- Pivot pin for one of the two hinges of a stove lid; 120,000 a year.
- It joins a fixed steel ear 1.5 mm thick with a 4.6 mm hole to a turning steel leaf 1.5 mm thick with a 6.8 mm hole. Both are enamelled, about 0.12 mm a side.
- It stays tight in the ear under an M4 lock nut 5 mm high, while the leaf turns freely through 100°.
- The leaf needs about 1 mm of sideways float each way, because the lid's two leaves are never welded exactly to pitch.
- Worst side load from the leaf: 190 N.
- The owner can undo it with a plain screwdriver and a spanner to take the lid off.
- Damp and grease.

A plain screw would clamp the leaf, so this one has a shoulder. The shoulder is 6 mm across and 3.52 mm long, which is the leaf's 1.52 mm plus 1 mm each side. It pulls up tight on the ear while the leaf stays loose.

With the leaf floated out against the head, the load acts about 2.8 mm from the ear. On the 3.5 mm neck under the shoulder, 190 × 2.8 = 530 N·mm gives some 120 MPa, which is modest for C10C steel.

At this number the screw is cold headed and its thread rolled, then zinc plated. The steps from shank to shoulder to head only grow, so nothing is undercut. The M4 shank is 8 mm long, enough for the ear and the full lock nut. The head is 10 mm across to cover the leaf's hole, with a slot 1.2 mm wide.

CAD program (CadQuery, mm):

```python
"""Hinge screw."""

import cadquery as cq

HINGE_T = 1.52
HINGE_PLAY = 1
JOURNAL_D, JOURNAL_L, PIVOT_HEAD, PIVOT_SLOT = 6, HINGE_T + 2 * HINGE_PLAY, (10, 2.6), (1.2, 1.2)
PIVOT_THREAD, PIVOT_PITCH, PIVOT_SHANK, PIVOT_RUNOUT = 4, 0.7, 8, 1.1


def turned(points):
    """The solid of a profile of (radius, z) about z."""
    return cq.Workplane("XZ").polyline(points).close().revolve(360, (0, 0), (0, 1))


def hinge_screw_profile(thread_d):
    """z = 0 bears on the bracket; the leaf turns and floats on the shoulder."""
    (head_d, head_h), blank = PIVOT_HEAD, PIVOT_THREAD - 0.65 * PIVOT_PITCH
    top = JOURNAL_L + head_h
    return [
        (0, -PIVOT_SHANK),
        (thread_d / 2, -PIVOT_SHANK),
        (thread_d / 2, -PIVOT_RUNOUT),
        (blank / 2, -PIVOT_RUNOUT),
        (blank / 2, 0),
        (JOURNAL_D / 2, 0),
        (JOURNAL_D / 2, JOURNAL_L),
        (head_d / 2, JOURNAL_L),
        (head_d / 2, top - 0.5),
        (head_d / 2 - 0.5, top),
        (0, top),
    ]


screw = turned(hinge_screw_profile(PIVOT_THREAD))
slot = (
    cq.Workplane("XY", origin=(0, 0, JOURNAL_L + PIVOT_HEAD[1]))
    .rect(2 * PIVOT_HEAD[0], PIVOT_SLOT[0])
    .extrude(-PIVOT_SLOT[1])
)

result = screw.cut(slot)
```
